Liquid splashed on a laboratory instrument's control slope must not reach the display, yet its one line of text has to stay readable through a 76 × 11 mm opening in the printed pad. With the middle of that opening as datum, the clear cover goes on the pad's adhesive back, which curves across the slope on a radius of about 1,700 mm, and lies within an 84 × 25 mm hole in the bezel that has the same middle; behind it, the display's flat frame, 71.3 × 24.3 mm, comes within 1.0 mm of the pad's back at one end. Fingers touch the cover, it is wiped with detergent and ethanol, and 1,000 a year are needed.

A clear PET film, 0.5 mm thick, closes the opening. It is die cut flat and bends to the pad's curve as it is stuck down, so it needs no forming.

The thickness comes from the space behind. The display's frame is flat while the pad is bowed, and at one end only 1.0 mm lies between them. The film leaves about 0.5 mm there. A 1 mm sheet would leave no room.

The film measures 83 × 24 mm. It overlaps the opening by 3.5 mm at the ends and 6.5 mm above and below, and this border is what the adhesive holds and seals. It also leaves 0.5 mm all round in the bezel's hole, so it can be placed by hand without catching the edge. The corners are rounded to 2 mm, as sharp ones lift first.

The model, in OpenSCAD:

```openscad
// Display window. Clear film on the pad's adhesive back: it shuts the window.
// x runs across the slope, y up it and z out of it. The opening's middle is at
// DISPLAY, not at the origin; x = 0, z = 0 is the crest of the pad's curved face.

$fn = 96;

CROWN = 1700;
PAD_T = 0.5;
DISPLAY = [-112, 33];
PANE = [83, 24];
CORNER_R = 2;
eps = 0.01;

// All that lies deeper than depth under the bowed slope.
module crown(depth) {
    r = CROWN - depth;
    arc = [for (i = [0:$fn])
        let (a = 82 + 16 * i / $fn)
        [r * cos(a), r * sin(a) - CROWN]];
    first = arc[0];
    last = arc[$fn];

    rotate([90, 0, 0])
        linear_extrude(height = 500, center = true)
            polygon(concat(arc, [last - [0, 200], first - [0, 200]]));
}

module pane() {
    difference() {
        intersection() {
            translate(DISPLAY)
                linear_extrude(height = 40, center = true)
                    offset(r = CORNER_R)
                        square(PANE - 2 * [CORNER_R, CORNER_R], center = true);
            crown(PAD_T);
        }
        crown(2 * PAD_T);
    }
}

pane();
```
